A laser head hangs on a bracket at the end of a welding robot. The bracket's screws don't match the robot's tool face; this part joins the two. Angles are about the tool axis.

- Tool face: spigot 62 h7, 6 mm long, with a wider shoulder behind it; eight M4 threads, 9 mm deep, on a 56 mm circle from 22.5°; a 4 mm diamond pin at radius 27 mm, 0°, standing 6 mm proud, relieved along the radius and 3.96 mm across its lands.
- Bracket: a flat face that covers this part; four M6 screws on a 36 mm circle from 45°; two 5 mm pins, 16 mm long, at radius 18 mm, a diamond pin at 90° and a round one at 270°, which enter the bracket by 8 mm.
- The head must return to its place after removal.
- Peak moments: 56 N m tilting, 34 N m about the axis.
- The robot's payload is only 6 kg, so every gram counts.
- Build 300 a year.

Low mass points to aluminium: a disc of 6061-T6, turned, then drilled and reamed from both sides.

It is 70 mm across. A recess 5 mm deep fits over the 62 mm spigot and centres it; as the spigot is 6 mm long, the disc bears on the spigot's end and stays 1 mm off the shoulder. The 4 mm pin sets the angle, in a blind hole 6.5 mm deep. Its 0.04 mm of play across the lands lets the disc turn by 0.04/27 rad, or 0.08°, so the disc is turned anticlockwise against the pin each time before its screws are tightened.

In front of the tool face the disc is 15 mm thick. The bracket covers the eight M4 heads, so they are sunk 6 mm, which leaves 9 mm of metal under them. The M6 threads run right through the 15 mm, or 2.5 diameters, which suits aluminium. A tilting moment of 56 N m adds about 4 × 56/(8 × 0.056) = 500 N to the most loaded M4 screw.

Two reamed blind holes, 8 mm deep, hold the bracket's pins. A 16 mm centre hole takes out some metal.

CAD program (CadQuery, mm):

```python
"""Head mount."""

import cadquery as cq

LEAD = 0.5  # lead-in chamfers
CLEAR = {3: 3.4, 4: 4.5, 5: 5.5, 6: 6.6, 8: 9, 10: 11, 12: 13.5, 16: 18}

TOOL_SPIGOT = 62
TOOL_PCD = 56
MOUNT_D, MOUNT_T = 70, 15
MOUNT_BOTTOM = -5
MOUNT_RECESS = TOOL_SPIGOT + 0.02
MOUNT_BORE = 16
FLANGE_PIN, FLANGE_PIN_PROUD = (4, 12), 6  # the flange's spigot centres the mount, and a diamond pin clocks it
PIN_END_PLAY = 0.5  # each locating pin is shut in between two blind holes
HEAD_DOWEL, DOWEL_PROUD = (5, 16), 8  # a dowel and a diamond pin locate the bracket on the mount, and a second pair the head on the bracket
MOUNT_DOWELS = [(0, -18), (0, 18)]


def ream_drill(d):
    return round(d - 0.2, 1) if d < 13 else round(d) - 0.5


def make_head_mount():
    outer, recess, bore = MOUNT_D / 2, MOUNT_RECESS / 2, MOUNT_BORE / 2
    half_section = [
        (outer - LEAD, MOUNT_BOTTOM),
        (outer, MOUNT_BOTTOM + LEAD),
        (outer, MOUNT_T - LEAD),
        (outer - LEAD, MOUNT_T),
        (bore + LEAD, MOUNT_T),
        (bore, MOUNT_T - LEAD),
        (bore, LEAD),
        (bore + LEAD, 0),
        (recess, 0),
        (recess, MOUNT_BOTTOM + LEAD),
        (recess + LEAD, MOUNT_BOTTOM),
    ]
    body = cq.Workplane("XZ").polyline(half_section).close().revolve(360, (0, 0, 0), (0, 1, 0))

    # bolts to the tool flange, and tapped holes for the bracket
    body = body.faces(">Z").workplane(origin=(0, 0, 0)).polarArray(TOOL_PCD / 2, 22.5, 360, 8).cboreHole(CLEAR[4], 8, 6)
    body = body.faces(">Z").workplane(origin=(0, 0, 0)).polarArray(36 / 2, 45, 360, 4).hole(6)

    # blind reamed holes for the bracket's dowels
    dowel_d, dowel_depth = HEAD_DOWEL[0] - 0.02, HEAD_DOWEL[1] - DOWEL_PROUD
    for d, depth in [(dowel_d, dowel_depth), (ream_drill(dowel_d), dowel_depth + 1)]:
        body = body.faces(">Z").workplane(origin=(0, 0, 0)).pushPoints(MOUNT_DOWELS).hole(d, depth)

    # blind reamed hole for the flange's pin, from the floor of the recess
    pin_d, pin_depth = FLANGE_PIN[0], FLANGE_PIN_PROUD + PIN_END_PLAY
    for d, depth in [(pin_d, pin_depth), (ream_drill(pin_d), pin_depth + 1)]:
        body = body.cut(cq.Workplane("XY").moveTo(TOOL_PCD / 2 - 1, 0).circle(d / 2).extrude(depth))
    return body


result = make_head_mount()
```
